Two beams carry the tail of an underground loader, one 700 mm to each side of its centreline. Measured from the steering hinge, with z from the ground, each starts at a cross wall at x 4,780 and ends at the tail's skin at x 6,895. Above it lies a steel floor with its underside at z 940, which bears a cable drum of 3.1 t centred at x 5,770. When the machine backs into rock, a bumper pushes on the end of one beam with up to 623 kN, between z 680 and 860. Nothing may hang below z 600. Both beams should be the same; twenty a year.

Backing into rock decides the section. A plain plate on edge, 260 mm high and 40 thick, has 10,400 mm², so 623 kN press it with 60 MPa. The bumper pushes 40 mm below the beam's middle, and that adds about 55 MPa of bending. The drum adds little: 3.1 t at 0.99 m, shared by two beams, gives 33 MPa, or 100 with a threefold jolt. All of that suits S355.

Standing free, a plate 2,115 mm long and 40 thick would buckle sideways at about 640 kN, which is too close. Its top edge is therefore welded to the floor along its whole length, and the floor holds it straight.

The lower edge is at z 680, level with the bottom of the bumper, so all of the push lands on the plate's end. The shape is a rectangle without holes, plasma-cut, with square ends that butt against the cross wall and the skin.

The model, in CadQuery:

```python
"""Tail beam. x and z are the machine's; y = 0 is the plate's own middle, 700 mm to one side of the centreline."""

import cadquery as cq

FLOOR_T = 30
MAIN_T = 40
DECK_T = 20
MAIN_END = 4750
TAIL_T = 20
TAIL_BOTTOM = 680
SLOT_BOTTOM = 960
TAIL_X = 6915

result = (
    cq.Workplane("XZ")
    .polyline([
        (MAIN_END + FLOOR_T, TAIL_BOTTOM), (TAIL_X - TAIL_T, TAIL_BOTTOM), (TAIL_X - TAIL_T, SLOT_BOTTOM - DECK_T),
        (MAIN_END + FLOOR_T, SLOT_BOTTOM - DECK_T)
    ])
    .close()
    .extrude(MAIN_T / 2, both=True)
)
```
